A spray nozzle hangs under a drone's rotor on a fixed tube that runs up through the motor's hollow, spinning shaft. This part holds the top of that tube.

- It sits on the flat foot of the motor. Datum: foot face, on the motor's axis.
- The foot has a 41.98 mm bearing bore, free for the first 6 mm. The 20 mm shaft ends 2 mm inside it, with a retaining ring about 24 mm across behind.
- The tube has a male M16 x 1 thread, 10 mm long, that starts at the foot face and points away from the motor. It must run true in the shaft's 17 mm bore, where it has 0.5 mm all round.
- Two M3 threads in the foot, 28 mm either side of the axis.
- Air and lead openings in the foot begin 36 mm from the axis: keep them free.
- Hanging mass: about 0.5 kg, shaken in flight. A ball bearing in the rotor, about 109 mm below the foot face, steadies the tube sideways, and thread lock keeps it from unscrewing. 80,000 a year.

With only 0.5 mm between tube and spinning shaft, centring decides the shape. The bearing bore is the truest feature on the foot, so a spigot of 41.8 mm enters it by 1.5 mm. It is hollowed to 36 mm, which leaves 2 mm to the end of the spinning shaft.

A boss rises 10 mm above the foot and is tapped M16 x 1 over its full height, so all of the tube's thread is used. Its wall is about 3.5 mm.

The flange is a 3 mm plate, 26 x 66 mm, widened to a 45 mm round over the spigot, with two screw holes. Its ends reach 33 mm from the axis and leave the air openings free.

Die casting in A380 gives plate, boss, spigot and screw holes in one shot. Only the thread is cut afterwards, and the part is tumbled.

CAD program (build123d, mm):

```python
"""Rod adapter."""

import math
from collections import namedtuple
from functools import cache
from build123d import *

ADD = Mode.ADD
CUT = Mode.SUBTRACT
BOTH = (1, -1)
X = Vector(1, 0, 0)
Z = Vector(0, 0, 1)
DRAFT = 1
BEARING_D = 42
BEARING_SEAT = BEARING_D - 0.02  # N7
ROD_D = 16
ROD_THREAD = 10
ADAPTER_D, ADAPTER_T, ADAPTER_SCREW = 66, 3, 28


def slope(angle):
    return math.tan(math.radians(angle))


def facing(at, out):
    """A place whose z points along out."""
    return Plane(origin=at, z_dir=out).location


def rect(length, width, x=0, y=0):
    return [(x + i * length / 2, y + j * width / 2) for i, j in ((-1, -1), (1, -1), (1, 1), (-1, 1))]


def sides(points):
    """Each corner of an outline, with the way of the side that leaves it and that side's outward normal."""
    corners = [Vector(*p) for p in points]
    pairs = list(zip(corners, corners[1:] + corners[:1]))
    turn = math.copysign(1, sum(a.cross(b).Z for a, b in pairs))
    return [(a, (b - a).normalized(), (b - a).normalized().cross(Z) * turn) for a, b in pairs]


def outline(points, r=0, inset=0, z=0, square=()):
    """A sketch: the polygon with corners of radius r, drawn in by inset on all sides but those in square."""
    edges, rim, arcs = [], sides(points), []
    for k, (corner, after, n1) in enumerate(rim):
        _, before, n0 = rim[k - 1]
        d0, d1 = (0 if i % len(rim) in square else inset for i in (k - 1, k))
        cos = n0.dot(n1)
        corner = corner - (n0 * (d0 - cos * d1) + n1 * (d1 - cos * d0)) / (1 - cos * cos) + Z * z
        convex = 1 if before.dot(n1) > 0 else -1
        radius = max(r - convex * inset, 0.3) if r else 0
        centre = corner - (n0 + n1) * (convex * radius / (1 + cos))
        arcs.append([centre + n * (convex * radius) for n in (n0, (n0 + n1).normalized(), n1)])
    for k, arc in enumerate(arcs):
        edges.append(Edge.make_line(arcs[k - 1][2], arc[0]))
        if r:
            edges.append(Edge.make_three_point_arc(*arc))
    return Face(Wire(edges))


def prism(points, z0, z1, r=0, draft=DRAFT, inset=0, at=Plane.XY, square=()):
    """The outline at z0, drawn out to z1 and narrowing by the draft."""
    insets = ((z0, inset), (z1, inset + abs(z1 - z0) * slope(draft)))
    return at * Solid.make_loft([outline(points, r, d, z, square).outer_wire() for z, d in insets], ruled=True)


def pad(*sizes, mode=ADD, **more):
    add(prism(*sizes, **more), mode=mode)


def boss(spots, d, z0, z1, draft=DRAFT, at=Plane.XY, mode=ADD):
    """Round bosses or cored holes: d across at z0, narrowing toward z1."""
    height = abs(z1 - z0)
    planes = [Plane((x, y, z0), x_dir=X, z_dir=Z * (z1 - z0)) for x, y in spots]
    add([at * (Solid.make_cone(d / 2, d / 2 - height * slope(draft), height, p) if draft else Solid.make_cylinder(d / 2, height, p)) for p in planes], mode=mode)


def lathed(profile, arc=360):
    section = Face(Wire.make_polygon([(r, 0, z) for r, z, *_ in profile]))
    for r, z, blend in (corner for corner in profile if len(corner) > 2):
        section = section.fillet_2d(blend, section.vertices().sort_by_distance((r, 0, z))[:1])
    return Solid.revolve(section, arc, Axis.Z)


Drilling = namedtuple("Drilling", "at along d depth kind", defaults=["clear"])
PITCH = {3: 0.5, 4: 0.7, 5: 0.8, 6: 1, 8: 1.25}
TAP_RUNOUT = 3  # pitches of drilled hole under a blind thread
CENTRE = [(0, 0)]


def drill(holes):
    tools = []
    for hole in holes:
        r, deep = hole.d / 2, hole.depth
        floor = [(0, deep + (0.6 * r if hole.kind == "pilot" else 0))]
        if hole.kind == "tap":
            core, bottom = r - PITCH[hole.d] / 2, deep + TAP_RUNOUT * PITCH[hole.d]
            floor = [(core, deep), (core, bottom), (0, bottom + 0.6 * core)]
        tools.append(facing(hole.at, hole.along) * lathed([(0, -0.5), (r, -0.5), (r, deep), *floor]))
    add(tools, mode=CUT)


@cache
def adapter_casting():
    with BuildPart() as part:
        pad(rect(26, ADAPTER_D), 0, ADAPTER_T, r=10, draft=3)
        boss(CENTRE, ROD_D + 7, ADAPTER_T, ROD_THREAD, 2)
        boss(CENTRE, BEARING_SEAT + 3, 0, ADAPTER_T, 3)
        boss(CENTRE, BEARING_SEAT - 0.15, 0, -1.5, 2)  # centres the rod in the hollow shaft
        boss(CENTRE, BEARING_D - 6, -1.5, 0, 5, mode=CUT)
        boss(CENTRE, ROD_D - 2, ROD_THREAD, 0, 2, mode=CUT)
        boss([(0, s * ADAPTER_SCREW) for s in BOTH], 3.6, ADAPTER_T, 0, 2, mode=CUT)
    return part.part


ADAPTER_HOLES = [Drilling((0, 0, ROD_THREAD), -Z, ROD_D, ROD_THREAD, "nut")]
PITCH[ROD_D] = 1

with BuildPart() as part:
    add(adapter_casting())
    drill(ADAPTER_HOLES)

result = part.part
```
